Design the bottom side member of a reactor cabinet's frame, 20 a year. It lies between a front and a back post, 1420 apart. Heights count from the posts' feet, lengths from the front post.

- **Posts:** 40 wide, with an upright slot (mouth 8.2, lip 4.5) and key holes at heights 20 and 60.
- **Cross members:** five meet its inner face at height 20, at 100, 447.5, 662.5, 960 and 1360. Each is held by an M8 button screw whose head sits in this member; its 5 mm key must come from outside.
- **Drip tray:** lies on the cross members at height 40, with a rim 25 high. Its edge is 42 inside the cabinet's outer face.
- **Side sheet:** lies on the outer face, held by M6 screws at height 20.

The generator puts 1000 N on it at 960 and again at 1360. A rigid waveguide stands on that generator, so the sag must stay under 2 mm.

The sag limit sets the section. I take slotted 40 x 80 profile in anodised 6063-T6 and stand it upright, which gives about 857,000 mm⁴. The two loads put 366 N on the front post, so the largest moment is 366 × 960 = 351,000 Nmm. That means 16 MPa and a sag of about 1 mm. A 40 x 40 bar has a seventh of the stiffness and would sag about 7.

The height also suits the tray: the cross members meet the lower half, and the upper half stands beside the tray's rim.

The bar is sawn to 1420. Each end has two M8 threads, 25 deep and 40 apart, in the profile's cores. Two screws per end keep it from turning on the post.

Five 6 mm holes go right through the 40 thickness, on the axis of the lower slot. Each faces the end of a cross member and lets the 5 mm key reach its screw from outside. The slots take the screw heads and the side sheet's nuts, so nothing else is machined.

CAD program (CadQuery, mm):

```python
"""Sill: z runs back from the front post, and y points up from height 40.

FRONT, BACK and the places of the cross members count from the reactor's axis, toward the back."""

import cadquery as cq

BAR = 40  # slot 8 profile
LIP, SLOT_DEEP, CORE, END_THREAD_L = 4.5, 12.25, 6.8, 25
KEY_HOLE = 6  # lets a key reach an end screw
FRONT = -440
BACK = 1060
SIDE_LENGTH = BACK - FRONT - 2 * BAR
FLOOR_RAILS = (47.5, 262.5, 560, 960)  # under the feet of pump and generator
STEP_RAIL_Y = -300  # under the front of the tray, where a fitter steps in


def profile(length, tapped=8):
    """A slotted 40 x 80 bar along z from 0, its long side along y, its cores tapped at the ends."""
    cores = [(0, -BAR / 2), (0, BAR / 2)]
    half = [(BAR / 2 + 1, 4.1), (BAR / 2 - LIP, 4.1), (BAR / 2 - LIP, 10), (12.5, 10), (BAR / 2 - SLOT_DEEP, 5.25)]
    cavity = [(17, -7.5), (17, 7.5), (11, 7.5), (5.5, 13), (-5.5, 13), (-11, 7.5),
              (-17, 7.5), (-17, -7.5), (-11, -7.5), (-5.5, -13), (5.5, -13), (11, -7.5)]
    bar = (
        cq.Workplane("XY")
        .rect(BAR, 2 * BAR)
        .extrude(length)
        .edges("|Z")
        .fillet(3)
        .faces(">Z")
        .workplane(origin=(0, 0, length))
        .pushPoints(cores)
        .circle(CORE / 2)
        .cutThruAll()
        .rarray(BAR - 10, 2 * BAR - 10, 2, 2)
        .circle(2.75)
        .cutThruAll()
        .polyline(cavity)
        .close()
        .cutThruAll()
    )

    slot = cq.Workplane("XY").polyline(half + [(u, -v) for u, v in half[::-1]]).close().extrude(length)
    places = [(c, a) for c in cores for a in (0, 180)] + [(cores[0], -90), (cores[-1], 90)]
    for (x, y), angle in places:
        bar = bar.cut(slot.rotate((0, 0, 0), (0, 0, 1), angle).translate((x, y, 0)))

    for end, z in (("<Z", 0), (">Z", length)):
        bar = bar.faces(end).workplane(origin=(0, 0, z)).pushPoints(cores).hole(tapped, END_THREAD_L)
    return bar


key_holes = (
    cq.Workplane("YZ")
    .pushPoints([(-BAR / 2, y - FRONT - BAR) for y in (STEP_RAIL_Y, *FLOOR_RAILS)])
    .circle(KEY_HOLE / 2)
    .extrude(BAR / 2, both=True)
)
sill = profile(SIDE_LENGTH).cut(key_holes)

result = sill
```
